In each joint of a robot arm a hollow motor shaft turns at up to 3,000 rpm. Its rear ball bearing, a 6805, must hold the shaft against thrust in both directions, up to 210 N. One side of the inner ring already bears on a shaft shoulder. We need a part that holds the other side.

From the inner ring's free face it is 7.2 mm along the shaft to the near face of a circlip. The brake's spring washers press this clip toward the bearing, against the near side of its groove, with 215 to 1,175 N depending on the joint. The shaft there is just under 25 mm in diameter. The inner ring's face ends at 28.8, and the housing's opening round the shaft is 33.4. The space is dry and closed, and the joint must come apart for service. Six joints an arm make 600 a year.

A plain sleeve between bearing and circlip closes the thrust path: shoulder, inner ring, sleeve, clip. The springs push harder than the thrust, so the clip doesn't shift in its groove. It slides off once the clip is removed.

The length of 7.2 is the size that matters, since any shortfall becomes end play of the shaft. Both ends are therefore faced. The bore is 25.1, a loose slip fit that still keeps the sleeve nearly central at speed. The outside is 28, so it touches only the inner ring and stays 2.7 clear of the housing all round.

All four edges have 0.2 chamfers, which keep burrs off the bearing's face. Inside them the end faces still measure 88 mm², so 210 N presses with 2.4 MPa. A sleeve that is slightly long takes the springs' push instead, up to 1,175 N or 13 MPa. Mild steel is ample for that. The wall is only 1.45, so the sleeve is bored and parted from precision tube, and blackened against rust.

The part in FreeCAD (millimetres):

```python
"""Rotor spacer."""

import FreeCAD as App
import Part
from FreeCAD import Vector

BEARING = (25, 37, 7)
CASE_END = 8.5
STAR_Z = 7.4
SHIM_T = 0.5
CLIP_T = 1.2
LOWER_CLIP_Z = STAR_Z - SHIM_T - CLIP_T  # the circlip's near face; it lies on the groove's flank nearest the bearing, where the brake's springs press it

# from the rear bearing's inner ring to the circlip
BORE = 25.1
D = 28
L = CASE_END - BEARING[2] + LOWER_CLIP_Z
CHAMFER = 0.2


def make_rotor_spacer():
    """With the shaft's shoulder it holds the rear bearing's inner ring against the shaft's thrust, both ways."""
    ring = Part.makeCylinder(D / 2, L).cut(Part.makeCylinder(BORE / 2, L))
    rims = [e for e in ring.Edges if isinstance(e.Curve, Part.Circle)]
    return ring.makeChamfer(CHAMFER, rims)


result = make_rotor_spacer()
Part.show(result)
```
